In a robot's thermal cycler, a cover slides over a sealed plate, carrying a heated platen that springs press down. Design the cover body.

Datum: centre of its underside, y along the travel.
- It sits on two rail carriages at x = ±84, each with M3 threads at ±7.5 in x and ±5 in y.
- Platen: 128 x 78 x 6, underside at z = 1.35 raised, 3 lower when pressing. Four 4 mm pins at (±50, ±31) stand 24 above its underside and must stay guided.
- Springs round the pins, 7 across, need 10.65 mm above the raised platen and push up with 100 N in all.
- Fixed cams, 6 wide at x = ±69, reach z = 2.35 and pass under both ends. They lift the platen by a 4 mm pin in each of its ends, at y = 0 and 3 above its underside, which reaches out to x = ±72.
- Heater leads leave at the rear, near x = -22.
- A drive arm bolts to the rear face with M3 at x = 0, z = 5 and 14.
- Pipette tips pass at z = 34, and the underside of the pipettor's housing at z = 28.
- Platen at 105 °C; 300 a year.

The platen has to slide up and down without tilting, so the cover is both lid and guide. It is milled from one block of aluminium, 190 × 100 × 26.5 mm, to a body 22.5 mm high with four bosses on its roof.

The pocket is 18 mm deep, which gives the springs their 10.65 mm and leaves a 4.5 mm roof for their 100 N. At its ends the pocket is 78.4 mm wide and guides the platen with 0.2 mm a side. Over the middle 112 mm it widens to 82 mm, so only the platen's ends rub. The pins run in 4.4 mm holes through the roof and locate the platen lengthwise.

The bosses are there against burns: with the platen raised, the pins' steel ends stand 2.85 mm above the roof, nearly as hot as the platen, where a hand could touch them. So each pin hole runs on up through a boss, 10 mm across and 4 mm high; it ends 1.15 mm above the pin and 1.5 mm below the pipettor's housing.

Two grooves, 8 mm wide and 4 mm deep, run out through front and rear and clear the cams. A notch 8 mm wide and 13 mm high lets the leads out at the back.

Long screws pass down through the body's full height into the carriages. The rear wall is 9 mm thick at the middle, which gives the arm's two M3 screws their thread.

The part in OpenSCAD (millimetres):

```openscad
// Cycler hood.

$fn = 96;
eps = 0.01;

SIDES = [-1, 1];
HOOD_SIZE = [190, 100];
HOOD_H = 22.5;
HOOD_ROOF = 4.5;
PIN_BOSS = [10, 4];  // across and high, to end above the raised platen's pins
CAM_X = 69;
PLATEN_PINS = [for (x = [-50, 50], y = [-31, 31]) [x, y]];
RAIL_X = 84;
CARRIAGE_HOLES = [15, 10];  // across and along the rail
PLATE_T = 10;
CORNER_R = 8;
EDGE = 0.5;
CLEARANCE = 3.4;  // M3
ARM_THREAD = 3;
ARM_DEPTH = 24;

// A block between two x, two y and two z.
module slab(x, y, z) {
    translate([x[0], y[0], z[0]])
        cube([x[1] - x[0], y[1] - y[0], z[1] - z[0]]);
}

module disc(d, low, high, at = [[0, 0]]) {
    for (p = at)
        translate([p[0], p[1], low])
            cylinder(d = d, h = high - low);
}

// Blocks with round upright corners.
module pad(size, r, low, high) {
    translate([0, 0, low])
        linear_extrude(high - low)
            offset(r = r)
                square([size[0] - 2 * r, size[1] - 2 * r], center = true);
}

module body() {
    hull()
        for (x = SIDES, y = SIDES)
            translate([x * (HOOD_SIZE[0] / 2 - CORNER_R), y * (HOOD_SIZE[1] / 2 - CORNER_R), 0]) {
                cylinder(r = CORNER_R, h = HOOD_H - EDGE);
                translate([0, 0, HOOD_H - EDGE])
                    cylinder(r1 = CORNER_R, r2 = CORNER_R - EDGE, h = EDGE);
            }
}

difference() {
    union() {
        body();
        disc(PIN_BOSS[0], HOOD_H - eps, HOOD_H + PIN_BOSS[1], PLATEN_PINS);  // keep hands off the hot pins
    }

    for (pocket = [[146, 78.4], [112, 82]])  // the narrow ends guide the platen below, its pins above
        pad(pocket, 7, -eps, HOOD_H - HOOD_ROOF);
    for (s = SIDES)
        slab([s * CAM_X - 4, s * CAM_X + 4], [-60, 60], [-eps, 4]);  // over the cams
    slab([-26, -18], [30, 60], [-eps, 13]);  // for the heater's leads
    disc(4.4, -eps, HOOD_H + PIN_BOSS[1] + eps, PLATEN_PINS);

    // screws into the rail carriages
    disc(CLEARANCE, -eps, HOOD_H + eps,
         [for (s = SIDES, x = SIDES, y = SIDES)
             [s * RAIL_X + x * CARRIAGE_HOLES[0] / 2, y * CARRIAGE_HOLES[1] / 2]]);

    // threads for the hood arm
    for (z = [5, 14])
        translate([0, HOOD_SIZE[1] / 2 + PLATE_T, z])
            rotate([90, 0, 0])
                cylinder(d = ARM_THREAD, h = ARM_DEPTH);
}
```
